A tyre for the small wheels of a robot that runs on aluminium rails.

- Rim: aluminium, 96 mm across and 20 mm wide, with a rib in the middle, 114 mm across and 9 mm wide
- The axle stands 64 mm above the rail
- Load: 760 N standing, 820 N in braking; the tyre should give less than 1 mm
- Speed 3.1 m/s; up to 18 N m may pass through one wheel
- The tyre must not creep or come off the rim
- Nothing may stand out past the rim's faces: other robots pass 5 mm away
- The wheel drops into a rail groove at each change of direction
- Dry hall, 20 hours a day; 3,200 a year

Grip and wear call for polyurethane; the small allowed squash calls for a hard one. I take TPU of 95 Shore A, moulded straight onto the blasted and primed rim. With 3,200 a year the mould pays, and there is no ring to stretch on and glue.

The axle height fixes the outside at 128 mm. That leaves 7 mm of tread over the rib, and I expect it to give about 0.6 mm at 760 N, which a test must confirm. The tyre closes round the rib on both sides, so it can't walk off sideways.

18 N m at the rim's 48 mm radius is 375 N. Spread over the 6,500 mm² of bond round rim and rib, that is only 0.06 MPa.

The flanks end flush with the rim. Both outer edges have a 5 mm radius, which leads the wheel into the groove and leaves 10 mm of flat tread.

CAD program (FreeCAD, mm):

```python
"""Tyre. The axle lies along z; z = 0 is the outer face of the robot's plate that carries it, so the rim's faces are at z = 30 and 50."""

import FreeCAD as App
import Part
from FreeCAD import Vector

WHEEL_D, WHEEL_W, RIM_D, TYRE_EDGE = 128, 20, 96, 5
WHEEL_FACE = 50
RIM_RIB_D, RIM_RIB_W = 114, 9  # the tyre is moulded round it: it keys the tyre and keeps the tread thin

RIM_FROM = WHEEL_FACE - WHEEL_W
RIB_FROM = RIM_FROM + (WHEEL_W - RIM_RIB_W) / 2

tyre = Part.makeCylinder(WHEEL_D / 2, WHEEL_W, Vector(0, 0, RIM_FROM))
tyre = tyre.makeFillet(TYRE_EDGE, [e for e in tyre.Edges if isinstance(e.Curve, Part.Circle)])
tyre = tyre.cut(Part.makeCylinder(RIM_D / 2, WHEEL_W, Vector(0, 0, RIM_FROM)))
tyre = tyre.cut(Part.makeCylinder(RIM_RIB_D / 2, RIM_RIB_W, Vector(0, 0, RIB_FROM)))

result = tyre
Part.show(result)
```
